Three claw fingers have to be joined to a toy robot's forearm. They don't move, but they strike, and a child may lean on them with 14 N.

Measure along the forearm's axis from a cross line 8 mm ahead of its rear screw, forward positive. The forearm is two ABS shells that close round your part from above and below. Their bore is 23.4 mm, runs through a 1.4 mm end wall and ends 23.3 mm forward. At 21.2 mm forward it has a slot on the left and on the right, 1.5 mm wide, 5.3 mm high and 13.25 mm out from the axis. Above and below each slot the shells are hollow, but for about 0.2 mm at its outer corners.

The fingers are ABS, 8.2 mm thick, spaced at 120 degrees, with one 3 degrees off straight down. Each root begins 4.4 mm from the axis with a flat rear face 24.2 mm forward, and widens outward and ahead; the tips reach 55 mm forward. On that face, 7.6 mm from the axis, a gate scar may stand out. The hub's front is in plain view.

Yearly need: 100,000.

Bonding is the simplest way to hold three fixed fingers, and ABS on ABS takes solvent well, so the hub is moulded in ABS too.

It is a round of 23.2 mm with a domed front that ends 33.2 mm forward. Two tabs, 1.4 mm thick, drop into the forearm's slots as the shells close. They stop the claw from pulling out, without a screw, but they don't hold it against the child's lean. 14 N up or down on a fingertip, 34 mm ahead of the tabs, is 475 N mm; it bends them at about 70 MPa, and ABS yields at about 40. Against turning, only 0.2 mm of each tab's corner bears on the shell. So I also bond the hub into both shells as they close, with bodied ABS cement that fills the 0.1 mm gap all round the bore. That gives about 100 mm² of bond, which the lean loads with less than 1 MPa. Once it has set, the shells can't be opened again.

Three slots, 8.24 mm wide, run from 4.4 mm off the axis out through the rim. Their side walls hold the fingers against sideways blows, so the bond doesn't work alone. Each slot's floor lies 0.15 mm behind the finger's root, which leaves room for surplus solvent; the bond forms at the close side walls. A 3.2 mm hole in the floor, 7.6 mm out, takes the gate scar, so the finger can seat.

The solid parts between the slots would sink on the visible dome. I core them from behind: a 20.4 mm recess, a 5.8 mm hole up the middle and a 3.6 mm hole in each lobe. With a square end, the front edge of each lobe's hole would come within 0.4 mm of the dome's surface, too thin to fill well or to take a blow. So the tips of these three core pins have a 1 mm bevel, which leaves 1 mm of wall.

CAD program (CadQuery, mm):

```python
"""Claw hub. The origin lies on the forearm's axis at the brief's cross line; forward is -y and up is +z."""

import math
import cadquery as cq

RIB_DRAFT = 0.6
SHUT_OFF = 3                    # lean of an edge along which the mould's halves shut on each other
WALL = 1.4
CLAW_R = 11.6
CLAW_ROLL = 3
CLAW_TAB_Y = -21.2
FINGER_T = 8.2


def tan(degrees):
    return math.tan(math.radians(degrees))


def dome(r, rim, crown):
    """Profile points of a spherical cap, from its rim to the axis."""
    rise = crown - rim
    ball = (r * r + rise * rise) / (2 * rise)
    return [(r, rim), (r / 2, crown - ball + math.copysign(math.sqrt(ball * ball - r * r / 4), rise)), (0, crown)]


def pin(d, x, a, b, draft=RIB_DRAFT, lead=0):
    """A round along y, of diameter d at level a, drafted to level b; a lead breaks the far edge."""
    r = d / 2 - abs(b - a) * tan(draft)
    tip = [(r, b - math.copysign(lead, b - a)), (r - lead, b)] if lead else [(r, b)]
    profile = cq.Workplane("XY").polyline([(0, a), (d / 2, a), *tip, (0, b)]).close()
    return profile.revolve(360, (0, 0, 0), (0, 1, 0)).translate((x, 0, 0))


def rib(u0, u1, width, tip, root):
    """A block along y that widens by the draft from its tip to its root."""
    length, grow = u1 - u0, 2 * abs(root - tip) * tan(RIB_DRAFT)
    return (
        cq.Workplane("XZ", origin=((u0 + u1) / 2, tip, 0))
        .rect(length, width)
        .workplane(offset=tip - root)
        .rect(length + grow, width + grow)
        .loft(ruled=True)
    )


def about_y(body, way):
    return body.rotate((0, 0, 0), (0, 1, 0), way)


FINGER_ROOT_R, FINGER_ROOT_Y, FINGER_GATE_R = 4.4, -24.2, 7.6
FINGER_WAYS = [CLAW_ROLL + 90 + 120 * k for k in range(3)]

rear = CLAW_TAB_Y + 0.7
rim, middle, crown = dome(CLAW_R - 0.1, -26, -33.2)
hub = (
    cq.Workplane("XY")
    .moveTo(0, rear)
    .lineTo(CLAW_R, rear)
    .lineTo(*rim)
    .threePointArc(middle, crown)
    .close()
    .revolve(360, (0, 0, 0), (0, 1, 0))
)

# against pulling out; cement in the shells' bore takes the lean
hub = hub.union(cq.Workplane("XY").box(2 * (CLAW_R + 1.6), 1.4, 5.2).translate((0, CLAW_TAB_Y, 0)))

finger_slot = rib(FINGER_ROOT_R - 0.02, 15, FINGER_T + 0.04, FINGER_ROOT_Y + 0.15, -36)
for way in FINGER_WAYS:
    hub = hub.cut(about_y(finger_slot, way))

# The hub is cored out from behind.
hub = hub.cut(pin(2 * CLAW_R - 2.8, 0, CLAW_TAB_Y + 2, FINGER_ROOT_Y + WALL))
hub = hub.cut(pin(5.8, 0, CLAW_TAB_Y + 2, -31.4))
lobe = pin(3.6, 7.6, CLAW_TAB_Y + 2, -28.6, lead=1)      # the bevel leaves 1 mm under the dome
for way in FINGER_WAYS:
    hub = hub.cut(about_y(lobe, way + 60))

gate = pin(3.2, FINGER_GATE_R, FINGER_ROOT_Y, FINGER_ROOT_Y + WALL, SHUT_OFF)      # for the fingers' gate scars
for way in FINGER_WAYS:
    hub = hub.cut(about_y(gate, way))

result = hub
```
